- Holds two cameras at the nose of a small drone and shields the pilot's one in a crash.
- Datum: ground under the craft's centre, nose towards −y, z up, mm.
- Pilot's camera: 14 wide and high, with an M2 thread in each side, pivoting at y −52, z 30.5. It reaches 8.5 behind the pivot; its lens, 9.2 across, reaches 9 ahead. It tilts by hand from level to at least 45 degrees up and must stay where it is set.
- Action camera, 50 g: two fingers 3 thick and an M5 cross-screw. At 6 g it presses down with 3 N.
- Carrier plate: z 26.5 to 29, with M2 threads at (±10, −22.2) and (±10, −33.4). Its opening is 14.8 wide from y −22.5 to −36.3, with its rear corners rounded by 1.3, 26.6 wide on to −58, and 17.6 wide ahead of −59.
- 5,000 a year.

It must grip, damp vibration and take blows, so it is moulded in one piece from TPU. A 2.5 mm flange lies under the plate on four screws, and the rest rises through the opening. The lugs' upright rear edges are rounded by 1.5 mm: square ones would cut 0.3 mm into the opening's rounded corners, while these clear them by 0.1 mm.

The hood's cheeks are 14 mm apart at the pivot and 2.4 mm thick. Two M2 screws squeeze them against the camera, so friction holds the tilt without a lock. The hood is open below, for fitting the camera and its wires. An arch in front frees the lens and stops it at 50 degrees. The hood's slanted front lies 9.8 mm from the pivot and the lens reaches 9 mm, so at 42 degrees, square to that front, flat ground meets the hood 0.8 mm before the glass. With the front 2 mm farther in, the glass would stand 1.2 mm proud.

Behind the hood stand three lugs for the action camera: at the cross hole a 3 mm one in the middle, gaps of 3.1 mm, and outer ones of 2.6 mm. Draft narrows the gaps to 2.9 mm at the foot, where the soft lugs give way. The 5.2 mm cross hole is only 8.5 mm above the plate, which keeps the lever short on a soft part.

All holes across the craft lie in one direction, so two side slides core them.

The model, in build123d:

```python
"""Nose mount."""

import math
from build123d import *

PLATE_TOP, PLATE_T = 29, 2.5
PLATE_Z = PLATE_TOP - PLATE_T
M2_CLEAR = 2.2
DRAFT = 1
LEAN = math.tan(math.radians(DRAFT))
NOSE_SCREWS = [(10, -22.2), (10, -33.4)]
PIVOT_Y = -52
PIVOT_Z = 30.5
TILT_MOST = 50
CAMERA_W = 14
CAMERA_FRONT = 3
LENS_D = 9.2
FLANGE_T = 2.5
HOOD_HALF, HOOD_BACK, HOOD_TOP, HOOD_LOW, HOOD_WALL = 9.4, -37, 39.3, PLATE_Z - FLANGE_T, 1.6
HOOD_SIDE = [(HOOD_BACK + 0.2, HOOD_LOW), (HOOD_BACK - 0.05, 37, 1), (-41.5, HOOD_TOP, 2), (-57.2, HOOD_TOP, 5), (-61.3, 34.8, 5), (-62.3, HOOD_LOW)]  # the slanted front lies 0.8 beyond the lens's reach
HOOD_FRONT = [(HOOD_HALF + 10.5 * LEAN, PIVOT_Z - 10.5), (HOOD_HALF - 5.7 * LEAN, PIVOT_Z + 5.7, 2), (6.8, HOOD_TOP + 0.4)]
HOOD_PLAN = [(8, -63), (HOOD_HALF + 0.6, -53.5), (HOOD_HALF + 0.6, -30)]
FLANGE = [(HOOD_HALF - 0.5, -41.5), (10.6, -38.2, 3), (13, -37.6, 0.8), (13, -19.4, 1.5), (5.5, -19.4, 1), (5.5, -22.7, 0.5)]
LUG_Y, LUG_Z, LUG_R, LUG_T, LUG_GAP, LUG_HALF, LUG_HOLE_D = -29.5, 37.5, 6.7, 3, 3.1, 7.2, 5.2  # GoPro three-prong mount; its M5 x 20 screw and nut are supplied loose
LUG_CORNER = 1.5  # clears the rounded corners of the plate's opening
NOSE_BORES = [(PIVOT_Y, PIVOT_Z, M2_CLEAR), (LUG_Y, LUG_Z, LUG_HOLE_D)]


def both(points):
    """Each point and its twin on the other side of the craft."""
    return [(s * x, *rest) for x, *rest in points for s in (1, -1)]


def whole(half):
    """The corners of a symmetric outline from those of its +x half."""
    return half + [(-x, *rest) for x, *rest in half[::-1] if x]


def rounded(corners):
    """A face through corners (x, y, radius)."""
    arcs = []
    for a, b, c in zip(corners[-1:] + corners[:-1], corners, corners[1:] + corners[:1]):
        p, r = Vector(b[:2]), b[2] if len(b) > 2 else 0
        u, v = (Vector(a[:2]) - p).normalized(), (Vector(c[:2]) - p).normalized()
        half = math.acos(u.dot(v)) / 2
        arcs.append((p + u * (r / math.tan(half)), p + (u + v).normalized() * (r / math.sin(half) - r), p + v * (r / math.tan(half))))
    edges = []
    for arc, after in zip(arcs, arcs[1:] + arcs[:1]):
        if (arc[0] - arc[2]).length > 1e-6:
            edges.append(Edge.make_three_point_arc(*arc))
        if (after[0] - arc[2]).length > 1e-6:
            edges.append(Edge.make_line(arc[2], after[0]))
    face = Face(Wire(edges))
    return face if face.normal_at().Z > 0 else -face


def nose_body():
    """The hood, the three lugs of the clevis, and the flange that lies under the plate."""
    foot, top = PLATE_Z - 1, LUG_Z + LUG_R
    with BuildPart() as body:
        with BuildSketch(Plane.YZ):
            add(rounded(HOOD_SIDE))
        extrude(amount=HOOD_HALF + 1, both=True)
        with BuildSketch(Plane.XZ):
            add(rounded(whole(HOOD_FRONT)))
        extrude(amount=70, mode=Mode.INTERSECT)
        with BuildSketch(Plane.XY.offset(HOOD_LOW - 1)):
            add(rounded(whole(HOOD_PLAN)))
        extrude(amount=20, taper=DRAFT, mode=Mode.INTERSECT)
        with BuildSketch(Plane.XY.offset(HOOD_LOW)):
            add(rounded(whole(FLANGE)))
        extrude(amount=FLANGE_T)
        with BuildPart():
            with BuildSketch(Plane.YZ):
                add(rounded([(HOOD_BACK - 1, foot), (LUG_Y + LUG_R + 0.15, foot), (LUG_Y + LUG_R - 0.1, top, LUG_R - 0.1), (LUG_Y - LUG_R + 0.1, top, LUG_R - 0.1),
                             (LUG_Y - LUG_R - 0.05, 36), (HOOD_BACK - 1, 36)]))
            extrude(amount=LUG_HALF + 1, both=True)
            with BuildSketch(Plane.XZ):
                lean, inner, outer = LEAN * 0.6, LUG_T / 2, LUG_T / 2 + LUG_GAP
                low, high = (PLATE_TOP - LUG_Z) * lean, (top + 1 - LUG_Z) * lean
                add(rounded(whole([(LUG_HALF - low, foot - 1), (LUG_HALF - high, top + 1), (outer + high, top + 1), (outer + low, PLATE_TOP),
                                   (inner - low, PLATE_TOP), (inner - high, top + 1)])))
            extrude(amount=70, mode=Mode.INTERSECT)
            # Round the upright rear edges, with the draft of the lugs' sides
            with BuildSketch(Plane.XY.offset(foot - 1)):
                add(rounded(whole([(LUG_HALF + 0.15, HOOD_BACK - 2), (LUG_HALF + 0.15, LUG_Y + LUG_R + 0.2, LUG_CORNER)])))
            extrude(amount=21, taper=DRAFT * 0.6, mode=Mode.INTERSECT)
    return body.part


half, roof, back, lens = CAMERA_W / 2, PIVOT_Z + CAMERA_W / 2, HOOD_BACK - HOOD_WALL, LENS_D / 2 + 0.2
sight = Plane((0, PIVOT_Y, PIVOT_Z), x_dir=(1, 0, 0), z_dir=(0, -math.cos(math.radians(TILT_MOST)), math.sin(math.radians(TILT_MOST))))
with BuildPart() as mount:
    add(nose_body())
    # Room for the camera, open below, and the arch that stops its lens
    with BuildPart(mode=Mode.SUBTRACT):
        with BuildSketch(Plane.YZ):
            add(rounded([(back + 0.2, 20), (back - 0.1, roof - 2), (back - 3.4, roof), (PIVOT_Y - CAMERA_FRONT + 0.2, roof),
                         (PIVOT_Y - half - 0.3, PIVOT_Z + 0.8), (PIVOT_Y - half - 0.6, 20)]))
        extrude(amount=half + 1, both=True)
        with BuildSketch(Plane.XZ):
            add(rounded(whole([(half + 7 * LEAN, PIVOT_Z - 14), (half - 7 * LEAN, PIVOT_Z + 14)])))
        extrude(amount=70, mode=Mode.INTERSECT)
    with BuildSketch(sight.offset(-8)):
        add(rounded(whole([(lens + 0.7, -16), (lens, LENS_D / 2, lens)])))
    extrude(amount=24, mode=Mode.SUBTRACT)
    for y, z, d in NOSE_BORES:
        with BuildSketch(Plane.YZ):
            with Locations((y, z)):
                Circle(d / 2)
        extrude(amount=HOOD_HALF + 1, both=True, mode=Mode.SUBTRACT)
    with Locations(both(NOSE_SCREWS)):
        Hole(M2_CLEAR / 2)

result = mount.part
```
